- Stationary toothed ring of a lathe turret's lock; 500 a year.
- Datum: housing front face and axis, in mm; angles upward from the cutting side.
- Housing: bore 140, 22 deep; on a 188 circle, M8 threads at 50, 75, 105, 130, 220 and 320°, 8 mm dowels at 20 and 200°. Its base is 80 below the axis. Its face holds two O-rings: 140 x 2 round the bore, and 18 x 2 round the coolant outlet, centred 89 out at 0°.
- Tool disc: rear face 36 ahead.
- Rotating ring inside: 140 diameter to 14 ahead, with a 140 x 160 x 13 lip seal; then 110, in a bush 115 outside, 25 long. A shim, 111 to 132 diameter, 2.5 thick, backs its shoulder.
- Sliding ring behind: 136 diameter, 24 face teeth, 20° flanks, 4 mm mesh centred 20 back.
- Coolant button at 0°, 94 out: 16 diameter, 27 long, touching the disc; 7 bar.
- Load: 910 N m; clamp 23.5 kN, four times a minute.
- Oil inside, chips outside.

The torque of every cut reaches the housing through this ring's teeth. At 63 mm mean radius, 910 N m is 14.4 kN, or 0.6 kN on each of 24 teeth. They close up to four times a minute, so the ring is turned from 31CrMoV9, its teeth milled, then nitrided for a hard skin with little distortion, and ground.

- The sliding ring presses the teeth forward, and the shim presses back on a floor inside the same ring. The clamp force closes there and stays off the screws.
- Six M8 screws at about 17 kN hold 6 x 17 x 0.15 x 0.094 = 1.4 kN m by friction.
- None sits at the bottom: 94 mm below the axis is past the housing's base.
- The flange is 215 mm across, which leaves 6.5 mm outside the screws' counterbores.
- It is 35 mm thick, 1 mm clear of the disc, and takes the button's 28 mm deep bore with an 8 mm coolant hole behind.
- A 139.96 mm spigot centres the ring in the housing.

The model, in CadQuery:

```python
"""Fixed ring, lying on its front face, which is 35 ahead of the housing's.
Z runs rearward, X toward the cutting side and Y up the turret.
A name that ends in _AT is a distance behind the tool disc's front face."""

from math import cos, pi, radians, sin, tan
import cadquery as cq

EDGE, LEAD_IN = 0.5, 25  # seals slide on over cones of 25 degrees
CLEAR = {4: 4.5, 5: 5.5, 6: 6.6, 8: 9}
COUNTERBORE = {5: (10, 5.5), 6: (11, 6.5), 8: (14, 8.5)}


def polar(r, angle):
    return r * cos(radians(angle)), r * sin(radians(angle))


def stepped(*steps, bore=False):
    """The (r, z) line of steps (diameter, z at its end), with its ends and shoulders chamfered.
    A third number is the height of a seal's lead-in, where a shaft's step ends or a bore's begins."""
    way, start, line = -1 if bore else 1, 0, []
    for k, (d, end, *lead) in enumerate(steps):
        first, last = (n in (-1, len(steps)) or way * (d - steps[n][0]) > 3 * EDGE for n in (k - 1, k + 1))
        cone = (lead[0], round(lead[0] / tan(radians(LEAD_IN)), 1)) if lead else (EDGE, EDGE)
        (r0, z0), (r1, z1) = [(EDGE, EDGE), cone][::way]
        line += [(d / 2 - way * r0, start), (d / 2, start + z0)] if first else [(d / 2, start)]
        line += [(d / 2, end - z1), (d / 2 - way * r1, end)] if last else [(d / 2, end)]
        start = end
    return line


DISC_T = 60
COOLANT_R = 94
INLET_D = 8
HOUSING_AT = 96
BORE_D = 140
TEETH, FLANK, ADDENDUM, DEDENDUM, TEETH_D, MESH_AT = 24, 20, 2, 2.5, 90, 116
FIXED_AT = DISC_T + 1
FIXED_L = MESH_AT + ADDENDUM - FIXED_AT
FIXED_T = HOUSING_AT - FIXED_AT
SHIM_FLOOR = 23.5
SEAL_D = 140
SEAL_SEAT = 14
BUSH_D = 115
FIXED_OUT = stepped((215, FIXED_T), (BORE_D - 0.04, FIXED_L))
FIXED_IN = stepped((SEAL_D + 20, SEAL_SEAT, 0.7), (SEAL_D + 4, SHIM_FLOOR), (BUSH_D, FIXED_L), bore=True)
FIXED_BOLTS = [polar(COOLANT_R, a) for a in (50, 75, 105, 130, 220, 320)]
FIXED_DOWELS = [polar(COOLANT_R, a) for a in (20, 200)]
BUTTON_D = 16
BUTTON_BORE = 28
BUTTON_MOUTH = 18
DOWEL_SLIP = 8.05  # the ring slides onto dowels that are tight in the housing
DOWEL_DEPTH = 12


def turned(points, origin=(0, 0, 0)):
    """An (r, z) outline revolved about the vertical through origin."""
    return cq.Workplane("XZ", origin=origin).polyline(points).close().revolve(360, (0, 0, 0), (0, 1, 0))


def bored(points, d, depth):
    """Cylinders that rise from the bottom face."""
    return cq.Workplane("XY").pushPoints(points).circle(d / 2).extrude(depth)


def tooth_gap():
    """Each flank is a plane through a radius of the pitch plane, so all three rings match."""
    widen = ADDENDUM * tan(radians(FLANK))
    half = [(r, r * tan(pi / 2 / TEETH) + widen) for r in (TEETH_D / 2 - 4, BORE_D / 2 + 4)]
    tips = cq.Plane(origin=(0, 0, FIXED_L), xDir=(1, 0, 0), normal=(0, 0, -1))
    return (
        cq.Workplane(tips)
        .polyline([(x, -y) for x, y in half] + half[::-1])
        .close()
        .extrude(ADDENDUM + DEDENDUM, taper=FLANK)
    )


part = turned(FIXED_OUT + FIXED_IN[::-1])

gap = tooth_gap()
for k in range(TEETH):
    part = part.cut(gap.rotate((0, 0, 0), (0, 0, 1), k * 360 / TEETH))

part = part.cut(bored(FIXED_BOLTS, CLEAR[8], FIXED_T)).cut(bored(FIXED_BOLTS, *COUNTERBORE[8]))

dowel_r = DOWEL_SLIP / 2
dowel_tip = DOWEL_DEPTH + dowel_r / tan(radians(70))
for x, y in FIXED_DOWELS:
    part = part.cut(
        turned([(0, -dowel_tip), (dowel_r, -DOWEL_DEPTH), (dowel_r, 0), (0, 0)], (x, y, FIXED_T))
    )

mouth_depth = (BUTTON_MOUTH - BUTTON_D) / 2 / tan(radians(30))
button_hole = turned(
    [
        (0, 0),
        (BUTTON_MOUTH / 2, 0),
        (BUTTON_D / 2, mouth_depth),
        (BUTTON_D / 2, BUTTON_BORE),
        (0, BUTTON_BORE),
    ],
    (COOLANT_R, 0, 0),
)
part = part.cut(button_hole).cut(bored([(COOLANT_R, 0)], INLET_D, FIXED_T))

result = part
```
